An underwater lamp needs a removable front ring that holds its window. The vehicle has two lamps, and we build 50 vehicles a year.
- Datum: the lamp body's front face. The window lies on it, 23 mm across and 4 thick, over an O-ring of 17 mm bore and 1.5 mm cord.
- The window must stay centred within 0.2 mm, so that it covers the ring evenly.
- The body has an M25 x 1 outside thread from the face to 4.4 mm behind it, then a relief. A flange of 28 mm diameter follows at 6 mm.
- The ring must press on the window, never on that flange.
- At 350 m the sea pushes the window onto the body. At the surface only this part holds it.
- A camera housing passes 30 mm from the lamp's axis.
- Fresh and sea water. The body is aluminium.

Depth presses the window home, so this ring only has to squeeze the O-ring at the surface. I turn it from 6061, the body's metal, and anodise it clear.

It is 28 mm across, flush with the flange, and 11 long. The M25 x 1 thread is 5.6 long, of which 4.4 engage, and ends in a 2 mm relief. The rear edge stops 0.5 mm short of the flange, so that all the tightening goes into the window. A gap of 0.1 mm would be too little: a window cut from 4 mm polycarbonate sheet can be 0.2 mm thin, and then the ring would land on the flange with the window still 0.1 mm off the body. With 0.5 mm, such a window still leaves a gap of 0.3 mm.

Ahead of the relief the bore narrows to 23.2. That leaves the window 0.1 mm all round and centres it over its seal; the 24 mm thread bore alone would let it move 0.5 mm to each side. A lip 1.5 mm thick with an 18 mm opening overlaps the window by 2.5 mm. The thinnest wall, at the relief, is 1.35 mm.

The part in build123d (millimetres):

```python
"""Lamp bezel. z runs forward along the lamp's axis; the body's front face, the datum, lies at z = 8."""

from build123d import *

DOWN = (Align.CENTER, Align.CENTER, Align.MAX)
FINE = 1  # pitch of the M25 thread
RELIEF_W = 2  # thread reliefs
LAMP_D = 28
LAMP_THREAD = 25
LAMP_FLANGE = 2
LAMP_FACE = 8
LAMP_NOSE = 13.5
LAMP_WINDOW_T = 4
LAMP_WINDOW_SEAT = 23.2
BEZEL_REAR, BEZEL_THREAD_L = LAMP_FLANGE + 0.5, 5.6  # the gap keeps the ring off the flange even when the window is 0.2 thin
BEZEL_OUTSIDE = [(LAMP_D, BEZEL_REAR, -0.3), (LAMP_D, LAMP_NOSE, -1)]
BEZEL_SEAT = BEZEL_REAR + BEZEL_THREAD_L + RELIEF_W  # from here on the bezel centres the window over its seal
BEZEL_INSIDE = [(LAMP_THREAD - FINE, BEZEL_REAR, -0.7), (LAMP_THREAD - FINE, BEZEL_SEAT), (LAMP_WINDOW_SEAT, BEZEL_SEAT + 0.4), (LAMP_WINDOW_SEAT, LAMP_FACE + LAMP_WINDOW_T),
                (18, LAMP_FACE + LAMP_WINDOW_T), (18, LAMP_NOSE, -0.6)]
BEZEL_RELIEF = (LAMP_THREAD + 0.3, BEZEL_REAR + BEZEL_THREAD_L, RELIEF_W)


def outline(points):
    """A face through points (x, y) or (x, y, corner): a positive corner is a radius, a negative one a chamfer."""
    with BuildSketch() as sketch:
        Polygon(*[p[:2] for p in points], align=None)
        for x, y, corner in (p for p in points if len(p) == 3):
            vertex = sketch.vertices().sort_by_distance((x, y, 0))[0]
            if corner > 0:
                fillet(vertex, corner)
            else:
                chamfer(vertex, -corner)
    return sketch.sketch


def lathe(outside, inside=()):
    """The half section of a turned piece, from its (diameter, z, corner) points outside and inside, both from rear to front."""
    rear = [] if inside and inside[0][1] == outside[0][1] else [(0, outside[0][1])]
    front = [] if inside and inside[-1][1] == outside[-1][1] else [(0, outside[-1][1])]
    return Plane.XZ * outline([(d / 2, *rest) for d, *rest in [*rear, *outside, *front, *reversed(inside)]])


def groove(floor, z, width, inside=False):
    """The section of a groove with that floor diameter, from z forward."""
    other = floor / 2 + (-2 if inside else 4)
    return Plane.XZ * outline([(floor / 2, z), (other, z), (other, z + width), (floor / 2, z + width)])


def entry(at, along):
    """The plane in which a hole starts."""
    return Plane(at, z_dir=-Vector(along))


def pierce(d, depth, holes):
    """Holes of one diameter to a flat end, or right through a wall."""
    with Locations(*[entry(Vector(at) - Vector(along), along) for at, along in holes]):
        Cylinder(d / 2, depth + 1, align=DOWN, mode=Mode.SUBTRACT)


def upward(points, z):
    return [((x, y, z), (0, 0, 1)) for x, y in points]


with BuildPart() as bezel:
    revolve(lathe(BEZEL_OUTSIDE, BEZEL_INSIDE), Axis.Z)
    pierce(LAMP_THREAD, BEZEL_THREAD_L, upward([(0, 0)], BEZEL_REAR))
    revolve(groove(*BEZEL_RELIEF, inside=True), Axis.Z, mode=Mode.SUBTRACT)

result = bezel.part
```
